The sheet hull of a polar rover hangs under its frame. One part on each side must join hull to rail and press a foam gasket over the joint.

Heights are below the rail's top; x is from the middle of the cross beam.
- The rail is 40 mm deep. The hull's side, 980 mm long, continues flush below it.
- The beam, 60 mm wide and 60 mm deep, sticks out through the joint. A larger flange is already welded on its end.
- Round the beam lies a flush collar, 100 mm wide and reaching to 74 mm, in a hull opening 106 mm wide that reaches to 77 mm.
- M6 threads with heads 2 mm proud: at 20 and 60 mm height, x = ±95, ±267.5 and ±440; one at 91 mm, x = 0.
- The gasket is 3 mm thick and wants squeezing by a third.
- Load: 0.9 kN downward in a bump.
- Snow and meltwater outside. Four a year.

This part is a long flat clamp, so I laser-cut it from 3 mm 5052-H32 sheet, the full 980 mm of the hull. It runs from 4 to 76 mm below the rail's top and covers both rows of threads.

The flange on the beam decides the shape. A closed window could not pass over it, so the notch is open at the top and the strap comes up from below. The notch is 66 mm wide, which leaves 3 mm round the beam.

The gap between collar and hull must be covered too. There the strap widens into a lobe, 160 mm wide and reaching 104 mm down. It laps the hull by 27 mm at the sides and below, and ties the two halves together under the beam.

Thirteen 6.6 mm holes take the screws. The strap bears on the 2 mm heads, so they set the gasket's squeeze, whatever the tightening. In a bump each of the six upper screws carries 0.9 kN / 6 = 150 N.

CAD program (CadQuery, mm):

```python
"""Hull strap."""

import cadquery as cq

CLEAR = {3: 3.4, 4: 4.5, 5: 5.5, 6: 6.6, 8: 9, 10: 11, 12: 13.5, 16: 16.5}


def both(size):
    return (-size, size)


BEAM = (60, 60, 3)
RAIL = (40, 40, 3)
END_X = 485
HALF_L = END_X + RAIL[0] / 2
SIDE_RAIL_X = (HALF_L + BEAM[0] / 2) / 2
HULL_SCREW_X = [SIDE_RAIL_X + x for x in (-172.5, 0, 172.5)]
SKIN = 3
HULL_END = 490
STRAP_Z, STRAP_LOBE, STRAP_ROW, STRAP_PLAY = (-4, -76), (160, -104), -60, 3  # top and bottom, the lobe under the beam, the lower screws, play round beam and collar
HULL_NUTS = [(way * x, STRAP_ROW) for way in both(1) for x in HULL_SCREW_X] + [(0, STRAP_LOBE[1] + 13)]
HULL_SCREWS = [(way * x, -RAIL[1] / 2) for way in both(1) for x in HULL_SCREW_X] + HULL_NUTS


def rounded_plate(width, low, height, thickness, radius):
    """A plate with round corners, its lower edge at y = low."""
    return (
        cq.Workplane("XY", origin=(0, low, 0))
        .box(width, height, thickness, centered=(True, False, False))
        .edges("|Z")
        .fillet(radius)
    )


def make_hull_strap(thickness, hole, play):
    """The strap over the joint of hull and side rails, or its gasket."""
    top, bottom = STRAP_Z
    width, low = STRAP_LOBE
    strap = rounded_plate(2 * HULL_END, bottom, top - bottom, thickness, 6)
    lobe = rounded_plate(width, low, top - low, thickness, 6)
    notch = rounded_plate(BEAM[0] + 2 * play, -BEAM[1] - play, 2 * BEAM[1], thickness, 2 * BEAM[2] + play)
    holes = cq.Workplane("XY").pushPoints(HULL_SCREWS).circle(hole / 2).extrude(thickness)
    return strap.union(lobe).cut(notch).cut(holes)


result = make_hull_strap(SKIN, CLEAR[6], STRAP_PLAY)
```
